A robot's drive wheel slides onto a keyed 12 mm axle up to a shoulder. Your part keeps it there, under one central screw.

The datum is the floor of the round recess in the wheel's outer face.
- The recess is 31 mm across and 5 mm deep, with the 12 mm axle bore in its middle.
- The axle ends 0.5 mm below that floor and has an M6 thread 14 mm deep.
- The screw is a button-head M6 x 16, its head 10.5 mm across and 3.3 mm high, tightened to 6 N·m, which gives about 5 kN.

When the robot turns on the spot, the tyre pushes sideways with up to 150 N. The key carries the torque. The head shouldn't stand out where it can catch on furniture. Use is indoors, and two are needed a year.

Because the axle ends 0.5 mm short, this disc bears on the wheel alone, and the screw's whole 5 kN clamps the wheel against its shoulder. The 150 N from turning is small beside that.

I turn it from 6061 bar, 30 mm across, which leaves 0.5 mm all round in the recess. The web under the head is 4 mm thick. Round the edge of the 12 mm bore it shears at 5,000/(π x 12 x 4) = 33 MPa, and the head presses on it with 5,000/52 = 96 MPa. Both are safe in 6061-T6. The screw still reaches 11.5 mm into the axle.

A pocket 18 mm wide and 4 mm deep sinks the 3.3 mm head completely. Web and pocket add up to 8 mm, so the cap stands 3 mm proud of the wheel's face, and a 1 mm chamfer breaks its outer edge. The hole is 6.6 mm.

The model, in CadQuery:

```python
"""Hub cap."""

import cadquery as cq

CLEAR = {2: 2.4, 3: 3.4, 4: 4.5, 5: 5.5, 6: 6.6, 8: 9.0}
dish_depth = 5
hub_cap_d = 30

r, top = hub_cap_d / 2, dish_depth + 3
cap = (
    cq.Workplane("XY")
    .circle(r)
    .extrude(top)
    .faces(">Z")
    .edges()
    .chamfer(1)
    .faces(">Z")
    .workplane(origin=(0, 0, top))
    .cboreHole(CLEAR[6], 2 * 9, top - 4)
)

result = cap
```
